- What it does: drives a toothed belt from a servomotor in a robot's forearm.
- Motor, with its mounting face as datum: shaft 19 mm, 40 mm long; key 6 × 6 × 22, from 16 to 38 mm; a pilot stands out 3 mm.
- Belt: HTD 5M, 12 mm wide, its middle 23 mm from the datum. It runs 1:1 to a pulley of 32 teeth, 120 mm away, which has a rim on the side away from the motor.
- Fitting: the belt already hangs on the other pulley when the motor, with this part on its shaft, is pushed in along the shaft.
- On its way in, the part passes through the 95 mm slot that takes the motor's pilot.
- Torque: 3 Nm rated, 6 Nm at peak, reversing, up to 3,600 rpm. Dry.
- Quantity: 400 a year.

The 1:1 drive fixes 32 teeth, 49.8 mm over the tips. At peak the belt pulls 6/0.0255 = 235 N.

C45 bar is turned to shape and the tooth grooves are milled. The part is 26 mm long: a 12 mm hub end that starts 4 mm from the motor, just clear of its pilot, then 14 mm of teeth for the 12 mm belt.

There is only one rim, on the motor's side. The open end enters the hanging belt first, and the other pulley's rim stops the belt from wandering the opposite way. The rim stands 3 mm above the teeth, higher than the belt's back.

The key overlaps the hub for 14 mm. At peak it presses with 6/0.0095 = 630 N on about 35 mm², or 18 MPa. An M5 set screw opposite the keyway only keeps the pulley from sliding.

The model, in CadQuery:

```python
"""Short motor pulley. Its hub end is at z = 0, 4 mm from the motor's mounting face; z points away from the motor."""

import math
import cadquery as cq

KEY_WIDE, KEY_DEEP = 6, 3.5  # DIN 6885; deep: its seat in the shaft
LEAD = 0.5
PLAY = 0.04
MOTOR_SHAFT = 19  # FF115
BELT_PITCH = 5
BELT_LINE = 0.57
GROOVE_R = 1.56
GROOVE_DEPTH = 2.16
GROOVE_TIP = 0.48
REAR_TEETH = 32
REAR_FACE = 14
RIM_HIGH = 3
RIM_THICK = 1.5
MOTOR_HUB_D = 34
SHORT_HUB = 12
MOTOR_GRUB = 5.5
GRUB_SIZE, GRUB_LENGTH = 5, 6


def keyway_reach(bore):
    return bore / 2 + KEY_WIDE - KEY_DEEP + 0.3


def pulley_radius(teeth):
    return teeth * BELT_PITCH / (2 * math.pi) - BELT_LINE


def groove_centres(teeth):
    """Of a belt groove on +x: the centre of its root, and of the rounded tip on its +y side."""
    root, out, apart = pulley_radius(teeth) - GROOVE_DEPTH + GROOVE_R, pulley_radius(teeth) - GROOVE_TIP, GROOVE_R + GROOVE_TIP
    x = (out**2 + root**2 - apart**2) / (2 * root)
    return cq.Vector(root, 0), cq.Vector(x, math.sqrt(out**2 - x**2))


def grooves(teeth, z0, z1):
    root, tip = groove_centres(teeth)
    inward, outward = (root - tip).normalized(), tip.normalized()
    corner = [tip + way * GROOVE_TIP for way in (inward, (inward + outward).normalized(), outward)]
    other = [cq.Vector(p.x, -p.y) for p in corner]
    groove = (
        cq.Workplane("XY", origin=(0, 0, z0))
        .moveTo(corner[0].x, corner[0].y)
        .threePointArc((root.x - GROOVE_R, 0), (other[0].x, other[0].y))
        .threePointArc((other[1].x, other[1].y), (other[2].x, other[2].y))
        .lineTo(other[2].x * 1.02, other[2].y * 1.02)
        .lineTo(corner[2].x * 1.02, corner[2].y * 1.02)
        .lineTo(corner[2].x, corner[2].y)
        .threePointArc((corner[1].x, corner[1].y), (corner[0].x, corner[0].y))
        .close()
        .extrude(z1 - z0)
        .val()
    )
    return cq.Workplane("XY").polarArray(0, 180 / teeth, 360, teeth).eachpoint(lambda loc: groove.moved(loc))


def motor_pulley_blank(hub):
    tip, bore, end = pulley_radius(REAR_TEETH), (MOTOR_SHAFT + PLAY / 2) / 2, hub + REAR_FACE
    return [
        (bore + LEAD, 0),
        (MOTOR_HUB_D / 2 - LEAD, 0),
        (MOTOR_HUB_D / 2, LEAD),
        (MOTOR_HUB_D / 2, hub - RIM_THICK),
        (tip + RIM_HIGH, hub - RIM_THICK),
        (tip + RIM_HIGH, hub),
        (tip, hub),
        (tip, end),
        (bore + LEAD, end),
        (bore, end - LEAD),
        (bore, LEAD),
    ]


hub = SHORT_HUB

pulley = cq.Workplane("XZ").polyline(motor_pulley_blank(hub)).close().revolve(360, (0, 0, 0), (0, 1, 0))
pulley = pulley.cut(grooves(REAR_TEETH, hub, hub + REAR_FACE))

# Keyway through the hub, on its +x side
keyway = cq.Workplane("XY").box(keyway_reach(MOTOR_SHAFT), KEY_WIDE + PLAY, hub + REAR_FACE, centered=(False, True, False))
pulley = pulley.cut(keyway)

# The set screw's thread, from outside the hub to its axis
thread = (
    cq.Workplane("YZ", origin=(0, 0, hub - MOTOR_GRUB))
    .circle(GRUB_SIZE / 2)
    .extrude(-(MOTOR_SHAFT / 2 + GRUB_LENGTH + 4))
)
pulley = pulley.cut(thread)

result = pulley
```
